- Six of these hang a tray under a drone's body and form the frame of its battery box: 1,200 a year, ideally all alike.
- Datum: the tray's upper face. The body's bottom plate is 163 mm above it. Each is held by one M4 screw per post.
- Tray, pack and payload weigh 170 N together; landings reach 3 g.
- Side walls, 1.5 mm thick, fix with M2.5 screws at heights 32 and 131.
- One front post carries four door hinges, M2.5 at 32, 65, 98 and 131.
- The other carries two latch hooks, M2.5 at 47.5, 53.5, 109.5 and 115.5. Each latch pulls sideways with 100 N.
- The back wall, square to the side walls, fixes at 47.5 and 115.5.
- The pack needs 170 mm between left and right posts, whose outer faces are 200 apart.

A square bar gives flat seats for walls that meet at right angles, which a round post would not. I saw 10 mm square 6061 to 163, face the ends and anodise it. Two posts then leave 180 mm for the pack.

Each end has an M4 thread 11 deep. The share of the load is small: 170 x 3 / 6 = 85 N on average. The latches matter more. Their two pulls of 100 N bend a front post by about 0.25 mm, which the latch setting can take up.

To make all six alike, every post gets both rows of M2.5 threads: the hinge heights through one pair of faces, the hook heights through the other. Both rows are symmetrical about mid-height, so either end can go up. The front post with the hooks is simply turned by a quarter. The rows never meet, as their nearest holes are 11.5 apart in height.

CAD program (build123d, mm):

```python
"""Box post. Either end up. One row of tapped holes suits hinges and side walls, the row across it keepers and back wall."""

from build123d import *

PITCH = {2.5: 0.45, 3: 0.5, 4: 0.7, 5: 0.8}
CORE = {2.5: 2.05, 3: 2.5, 4: 3.3, 5: 4.2}
RUN_OUT = 3  # pitches of drilled hole under a blind thread
BOTTOM_Z = 573
TRAY_Z = 408
TRAY_T = 2
BOX_Z = TRAY_Z + TRAY_T
BOX_H = BOTTOM_Z - BOX_Z
BOX_MID = BOX_Z + BOX_H / 2
BOX_POST_W = 10
BOX_POST_THREAD = 11
HINGE_PITCH, LATCH_PITCH = 33, 62
HINGE_Z = [BOX_MID + HINGE_PITCH * (k - 1.5) for k in range(4)]
LATCH_Z = (BOX_MID - LATCH_PITCH / 2, BOX_MID + LATCH_PITCH / 2)
KEEPER_PITCH = 6
KEEPER_Z = [z + side * KEEPER_PITCH / 2 for z in LATCH_Z for side in (-1, 1)]
UP = (Align.CENTER, Align.CENTER, Align.MIN)
DOWN = (Align.CENTER, Align.CENTER, Align.MAX)


def bore(places, out, d, depth, lead=0):
    """Holes from faces that look toward 'out', with a chamfer of 'lead'."""
    with Locations(*[Plane(p, z_dir=out) for p in places]):
        Cylinder(d / 2, depth, align=DOWN, mode=Mode.SUBTRACT)
        if lead:
            Cone(d / 2, d / 2 + lead, lead, align=DOWN, mode=Mode.SUBTRACT)


def tapped(places, out, size, depth):
    bore(places, out, size, depth)
    bore(places, out, CORE[size], depth + RUN_OUT * PITCH[size])


with BuildPart() as post:
    Box(BOX_POST_W, BOX_POST_W, BOX_H, align=UP)
    tapped([(0, 0, BOX_H)], (0, 0, 1), 4, BOX_POST_THREAD)
    tapped([(0, 0, 0)], (0, 0, -1), 4, BOX_POST_THREAD)
    bore([(BOX_POST_W / 2, 0, z - BOX_Z) for z in HINGE_Z], (1, 0, 0), 2.5, BOX_POST_W)
    bore([(0, BOX_POST_W / 2, z - BOX_Z) for z in KEEPER_Z], (0, 1, 0), 2.5, BOX_POST_W)

result = post.part
```
